This bell crank turns the push of a link into the swing of a jaw, in a wooden claw squeezed by hand. Put the datum at the elbow joint, where the link attaches. The jaw's joint is 32 mm away along X, and the pivot on the frame is 17.5 mm away, 98° round from X. All three axes are parallel, on steel pins whose tails are 2.3 mm thick. The crank must turn freely on the frame's pin, but must hold the elbow pin and the jaw's pin fast. Behind those two, push-on rings have to cover grooves that start 3.65 mm from the pin's entry face. It turns through about 73°. At a pupil's full force the link pushes with up to 31 N, and the jaw loads its joint with up to 45 N along a line that passes 6 mm from the elbow. We make 20,000 claws a year with two cranks each, for indoor use.

Laser-cut 3 mm plywood suits a flat lever with three holes, and it leaves the pins' grooves clear for their rings.

Two arms 8 mm wide with round ends join the three axes. The elbow carries the bending: 45 × 6 = 270 N·mm. Across the arm, less the hole, the section modulus is about 31 mm³, so it bends at about 9 MPa, with about 3 MPa of direct load on top. The inner corner is filleted to 5 mm, because a sharp corner there would concentrate the stress.

The holes follow what each joint does. The elbow and the jaw's joint are 2.2 mm, 0.1 mm tight on the pin, and held to ±0.075 mm so that every pin grips. The frame's pivot is 2.5 mm and runs with 0.2 mm of play. An 8 mm arm leaves at least 2.7 mm of wood on each side of every hole.

The model, in CadQuery:

```python
"""Crank. The elbow is the origin, and the long arm lies along X."""

from math import cos, radians, sin
import cadquery as cq

PLY = 3
TAIL_D = 2.3
RUNNING_PLAY = 0.2
RUNNING_HOLE = TAIL_D + RUNNING_PLAY
TIGHT_HOLE = TAIL_D - 0.1
CRANK_W = 8
CRANK_SHORT = 17.5
CRANK_LONG = 32
CRANK_ELBOW = 98
CRANK_FILLET = 5


def polar(radius, angle, centre=(0, 0)):
    return (centre[0] + radius * cos(radians(angle)), centre[1] + radius * sin(radians(angle)))


heel, pivot = (CRANK_LONG, 0), polar(CRANK_SHORT, -CRANK_ELBOW)
crotch = polar(CRANK_W / 2 / sin(radians(CRANK_ELBOW / 2)), -CRANK_ELBOW / 2)
crank = (
    cq.Workplane("XY")
    .moveTo(0, CRANK_W / 2)
    .lineTo(CRANK_LONG, CRANK_W / 2)
    .threePointArc((CRANK_LONG + CRANK_W / 2, 0), (CRANK_LONG, -CRANK_W / 2))
    .lineTo(*crotch)
    .lineTo(*polar(CRANK_W / 2, 90 - CRANK_ELBOW, pivot))
    .threePointArc(
        polar(CRANK_W / 2, -CRANK_ELBOW, pivot),
        polar(CRANK_W / 2, -90 - CRANK_ELBOW, pivot),
    )
    .lineTo(*polar(CRANK_W / 2, -90 - CRANK_ELBOW))
    .threePointArc(polar(CRANK_W / 2, 180 - CRANK_ELBOW / 2), (0, CRANK_W / 2))
    .close()
    .extrude(PLY)
    .edges(cq.selectors.NearestToPointSelector((*crotch, PLY / 2)))
    .fillet(CRANK_FILLET)
)
crank = (
    crank.faces(">Z")
    .workplane(origin=(0, 0, 0))
    .pushPoints([(0, 0), heel])
    .hole(TIGHT_HOLE)
)
crank = (
    crank.faces(">Z")
    .workplane(origin=(0, 0, 0))
    .pushPoints([pivot])
    .hole(RUNNING_HOLE)
)

result = crank
```
